The cutting head of a door router travels along this beam. Datum is the beam's axis at mid-length.

The beam rests on two seats, 220 long and 190 deep, centred 755 either side and 100 below the axis. On its front, 100 ahead, go two rail seats 1,770 long and 40 high, centred 62 above and below. A gearbox pad 180 x 140 goes on the middle of the back, 100 behind, and a rack seat 1,660 x 50 on top, 100 up and 56 ahead. A 12 mm plate is welded over each end, 888 from mid-length, and carries the head's end stop.

Screwed on: a cable tray on top (M6 at x -830, -370, 90 and 550, 35 back) with its chain (M5 at x -170, 61 and 81 back); air nozzles below (M6 at x ±60 and ±540); behind, a pump (M6 at x -460 and -340, 40 down), a valve (M4 at x 385 and 415, 50 down) and an earth screw (M5 at x 780, 20 up).

With 1 kN down at the spindle, 304 ahead, the spindle may sink 0.03 mm. One per machine, 20 a year.

A load 304 ahead of the axis twists the beam as well as bending it, so I want a closed section. The rail seats alone need 164 mm of height, which rules out a 150 tube. A 200 x 200 x 8 hollow section in S235 puts its faces exactly on the mounting planes.

Bending under 1 kN is 1,000 x 1,510³ / (48 x 210,000 x 3.62e7) = 0.009 mm. Twist at the middle is 2.5e-5 rad, another 0.008 mm at the spindle. Together 0.017 mm, inside the 0.03.

It is sawn to 1,776. That covers the 1,770 rail seats and leaves 23 mm beyond each support seat for the weld. The 8 mm wall takes the M4, M5 and M6 threads directly, as nothing inside can be reached. The chain's rear screw lies 81 back. As drawn, the corner radius of 16 begins at 84, but EN 10219 allows up to 24, which begins at 76. The face has then dropped 0.5 mm at the screw, and the wall there still takes the M5 thread.

CAD program (CadQuery, mm):

```python
"""Gantry beam."""

import cadquery as cq


def row(count, pitch, middle=0):
    return [middle + (k - (count - 1) / 2) * pitch for k in range(count)]


def grid(first, second):
    return [(a, b) for a in first for b in second]


def around(centres, pattern):
    return [(a + u, b + v) for a, b in centres for u, v in pattern]


VALVE_BOLTS = grid((-15, 15), [0])
BEAM_EARTH = (780, 20)
BEAM_TUBE = (200, 200, 8)
BEAM_L = 1776
BEAM_Y = 2550
BEAM_HALF = BEAM_TUBE[0] / 2
KNIFE_X = 300
KNIFE_BOLTS = grid((-240, 240), [0])
PUMP_X = -400
PUMP_BOLTS = grid((-60, 60), [-40])
KNIFE_VALVE_AT = (400, -50)
HEAD_X = -150
CARRIAGE_U = (-200, 160)
COVER_T = 2
Y_CHAIN = dict(w=60, h=36, r=75, pitch=43, fixed=516, moving=344)
CHAIN_EAR = 10
CHAIN_BOLTS = (-10, 10)
Y_TRAY_AT = (-140, 70)
Y_TRAY_BOLTS = grid(row(4, 460), [-35])
Y_CHAIN_Y = 2621
Y_BEND_X = HEAD_X + CARRIAGE_U[0] - COVER_T - Y_CHAIN["moving"]


def tube(section, length):
    """A hollow section with the corner radii of EN 10219."""
    w, h, wall = section
    outer = cq.Workplane("XY").box(length, w, h).edges("|X").fillet(2 * wall)
    inner = cq.Workplane("XY").box(length, w - 2 * wall, h - 2 * wall).edges("|X").fillet(wall)
    return outer.cut(inner)


def chain_anchor(chain, bend_x, y):
    """The bolts of a fixed end that lies to the right of its bend."""
    return around([(bend_x + chain["fixed"] + CHAIN_EAR, y)], grid([0], CHAIN_BOLTS))


wall = BEAM_TUBE[2]
top = cq.Workplane("XY", origin=(0, 0, BEAM_HALF))
bottom = cq.Workplane("XY", origin=(0, 0, -BEAM_HALF))
back = cq.Workplane("XZ", origin=(0, BEAM_HALF, 0))

result = (
    tube(BEAM_TUBE, BEAM_L)
    # top wall
    .copyWorkplane(top)
    .pushPoints(around([Y_TRAY_AT], Y_TRAY_BOLTS))
    .circle(6 / 2)
    .cutBlind(-wall)
    .copyWorkplane(top)
    .pushPoints(chain_anchor(Y_CHAIN, Y_BEND_X, Y_CHAIN_Y - BEAM_Y))
    .circle(5 / 2)
    .cutBlind(-wall)
    # bottom wall
    .copyWorkplane(bottom)
    .pushPoints(around(grid((-KNIFE_X, KNIFE_X), [0]), KNIFE_BOLTS))
    .circle(6 / 2)
    .cutBlind(wall)
    # back wall
    .copyWorkplane(back)
    .pushPoints(around([(PUMP_X, 0)], PUMP_BOLTS))
    .circle(6 / 2)
    .cutBlind(wall)
    .copyWorkplane(back)
    .pushPoints(around([KNIFE_VALVE_AT], VALVE_BOLTS))
    .circle(4 / 2)
    .cutBlind(wall)
    .copyWorkplane(back)
    .pushPoints([BEAM_EARTH])
    .circle(5 / 2)
    .cutBlind(wall)
)
```
